The battery of an upright-standing aircraft rests on this partition across the body. The datum is the body's axis.

It drops into a ring with a bore of 146 mm and lies on a ledge whose inner diameter is 138 mm and which ends 24 mm from the axis toward the back. Toward the aircraft's back the body is open for loading: the sills' inner faces lie 32.5 mm from the axis, and nothing may stand beyond them.

The battery's foot is 75 mm wide and 80 mm from back to belly, centred on the axis. It weighs 1.8 kg and presses with about 216 N in a hard landing. Cooling air must flow through from nose to tail, and two 3 mm leads pass about 45 mm to the left and 12 mm toward the belly. Damp air, -20 to 45 °C; it should weigh as little as possible. One per aircraft, 60 aircraft a year.

A flat plate is enough here. I cut it by laser from 3 mm birch plywood of three layers, which is light and stiff and bonds well to the ledge; its face grain runs from side to side, and varnish keeps the damp out.

The disc is 145.6 mm across, 0.2 mm clear of the ring all round, and is cut off straight 32 mm from the axis to keep the loading side open.

The plate is whole under the battery. Windows there and longer side slots would save about 5 g, but they take wood that it needs. Slots of 40 × 24 mm at the sides, centred 12 mm toward the belly, pass air and leads. They begin 40 mm out, 2.5 mm outside the battery's side edge. A third slot, 64 × 20 mm, opens the belly side. The rim outside the slots is at least 4.5 mm wide, so the whole ledge stays covered for the glue.

The plate works hardest at the back. The ends of the ledge there take two thirds of the 216 N, 72 N on each side, 27 mm outside the battery's edge. That bends the plate with about 1950 N mm. Two windows of 22 × 46 mm would leave a 16 mm bar behind them to bear it, at 81 MPa; three-layer birch plywood bears about 65 MPa along its face grain and 10 MPa across it.

Without windows the worst place is beside the round ends of the side slots, 42 mm out. There 72 N × 23 mm = 1660 N mm bend 29 mm of wood, which makes 38 MPa along the grain. Slots 52 mm long, centred 6 mm toward the belly, would leave only 17 mm there, and 65 MPa. Across the grain the load is small: the other 72 N reach the ledge on the belly side, about 8 mm outside the battery's edge, and bend the 80 mm between the slots with 580 N mm, or 5 MPa.

The part in CadQuery (millimetres):

```python
"""Middle bulkhead. The battery stands on it."""

import cadquery as cq

HULL = [(67, 23.5), (100, 26.5), (160, 33.5), (220, 44), (280, 57.5), (340, 70), (400, 78), (470, 81.5), (520, 80), (576, 75.5), (636, 67.5), (696, 56.5), (743, 46.5)]
MID_JOINT = 550
LAP = 9
LAP_WALL = 2
HATCH_Y = -34
SILL_T = 1.5
PLY = 3


def curve(rows, x):
    """The value at x on a smooth curve through rows of (x, value)."""
    def slope(k):
        a, b = rows[max(k - 1, 0)], rows[min(k + 1, len(rows) - 1)]
        return (b[1] - a[1]) / (b[0] - a[0])
    k = min(max(sum(r[0] <= x for r in rows) - 1, 0), len(rows) - 2)
    h = rows[k + 1][0] - rows[k][0]
    t = (x - rows[k][0]) / h
    return (1 + 2 * t) * (1 - t) ** 2 * rows[k][1] + t * (1 - t) ** 2 * h * slope(k) + t * t * (3 - 2 * t) * rows[k + 1][1] + t * t * (t - 1) * h * slope(k + 1)


def radius(z):
    return curve(HULL, z)


def seat_radius(z):
    """The round lap at a joint between two sections."""
    return round(min(radius(z), radius(z + LAP)) - 2.2, 1)


bulkhead = (
    cq.Workplane("XY")
    .circle(seat_radius(MID_JOINT) - LAP_WALL - 0.2)
    .extrude(PLY)  # birch, its face grain along x
    .pushPoints([(0, HATCH_Y + SILL_T + 0.5 - 100 / 2)])
    .rect(200, 100)
    .cutBlind(PLY)
    .pushPoints([(-52, 12), (52, 12)])  # well clear of the back edge, which carries most of the battery
    .slot2D(40, 24, 90)
    .cutBlind(PLY)
    .pushPoints([(0, 54)])
    .slot2D(64, 20)
    .cutBlind(PLY)
)

result = bulkhead
```
